A pair of jaws holds the cable in a crimping tool and backs the connector's rear ring. This is one jaw; the other faces it. Distances are from the cable's axis.
- Pivot: 3 mm pin, 4.2 mm to the side, 7.7 mm below.
- It lies flat on a steel wall with a cable notch 8.6 mm wide, in a space 1.7 mm deep.
- The frame's sides stand 8 mm from centre, with slots from 2 to 10 mm above the axis that the jaw may swing into.
- A spring, 4 mm outside and 3 mm inside, lies across 14.2 mm below and pushes the two jaws' lower ends apart. Its seats are 9 mm apart.
- Cables of 6.1 to 7.6 mm are pushed in from above, must stay in, and are pulled out by hand.
- The ring presses on the pair with up to 3 kN, toward the wall.
- 60,000 a year.

The ring's thrust passes straight through the jaw into the wall, so a flat plate is enough: 1.5 mm C45 strip, pierced and blanked, hardened to 38 HRC and nickel plated. Beside and below the cable it overhangs the notch by only 0.45 mm.

The top slopes inward, so a cable pushed down spreads the pair. The lips stand 4.5 mm apart when shut, which keeps a 6.1 mm cable in, and open to 8.3 mm, which passes 7.6 mm. Their undersides are sloped and rounded, so the cable can be pulled out again. Below them the mouth is 7.7 mm wide.

Shut, the jaws butt on the centre line under the cable, and each heel rests against the frame's side. This centres the pair without a separate stop. The heel carries a peg, 2.4 mm wide and 1.5 mm long, that holds the spring. The pivot hole is 3.1 mm. Both jaws are the same plate, one turned over.

The model, in FreeCAD:

```python
"""Jaw. x runs outward from the centre line, y up from the frame's underside; the cable's axis is at y = 20."""

import math

import FreeCAD as App
import Part
from FreeCAD import Vector

BODY_T = 1.5
BODY_W = 19
BAY = BODY_W / 2 - BODY_T  # half the inside width
AXIS_Z = 20  # height of the cable's axis
JAW_PIN_Y = 4.2
JAW_PIN_Z = 12.3
JAW_T = 1.5
JAW_HOLE = 3.1
JAW_TOP = 27.5
JAW_SIDE = 7.8
JAW_MOUTH, JAW_LIP = 7.7, (1.9, 23.4)  # passes quad-shield RG6 (7.6); the lips stand 4.5 apart and hold RG59 (6.1) in
JAW_SEAT_Y, JAW_SPRING_Z, PEG_W, PEG_L = 4.5, 5.8, 2.4, 1.5
PEG = [(JAW_SEAT_Y, PEG_W / 2, 0.2), (JAW_SEAT_Y - PEG_L, PEG_W / 2, 0.8), (JAW_SEAT_Y - PEG_L, -PEG_W / 2, 0.8), (JAW_SEAT_Y, -PEG_W / 2, 0.2)]
JAW = [(JAW_SEAT_Y, 3.9, 0.3), (BAY, 4.5, 1.5), (JAW_SIDE, JAW_PIN_Z, 8), (6.2, 23, 1.5), (JAW_SIDE, 24.5, 1.2), (JAW_SIDE, JAW_TOP, 1.5),
       (5, JAW_TOP, 2), (*JAW_LIP, 0.8), (JAW_MOUTH / 2, 22, 3), (JAW_MOUTH / 2, AXIS_Z - JAW_MOUTH / 2, 3.3), (0, AXIS_Z - JAW_MOUTH / 2, 0.5),
       (0, JAW_PIN_Z, 4), (1.2, 8.9, 1.5), (JAW_SEAT_Y, 8.9, 0.8), *[(y, JAW_SPRING_Z + z, r) for y, z, r in PEG]]


def outline(rows):
    """A face through corners (x, y, radius)."""
    corners = [Vector(x, y, 0) for x, y, _ in rows]
    arcs = []
    for i, (_, _, radius) in enumerate(rows):
        corner = corners[i]
        back = (corners[i - 1] - corner).normalize()
        ahead = (corners[(i + 1) % len(corners)] - corner).normalize()
        half = back.getAngle(ahead) / 2
        length = radius / math.tan(half)
        middle = (back + ahead).normalize() * (radius / math.sin(half) - radius)
        arcs.append((corner + back * length, corner + middle, corner + ahead * length))
    edges = []
    for i, (start, middle, end) in enumerate(arcs):
        edges.append(Part.Arc(start, middle, end).toShape())
        edges.append(Part.LineSegment(end, arcs[(i + 1) % len(arcs)][0]).toShape())
    return Part.Face(Part.Wire(edges))


profile = outline(JAW)
profile.translate(Vector(0, 0, -JAW_T / 2))
jaw = profile.extrude(Vector(0, 0, JAW_T))
jaw = jaw.cut(Part.makeCylinder(JAW_HOLE / 2, JAW_T, Vector(JAW_PIN_Y, JAW_PIN_Z, -JAW_T / 2)))

result = jaw
Part.show(result)
```
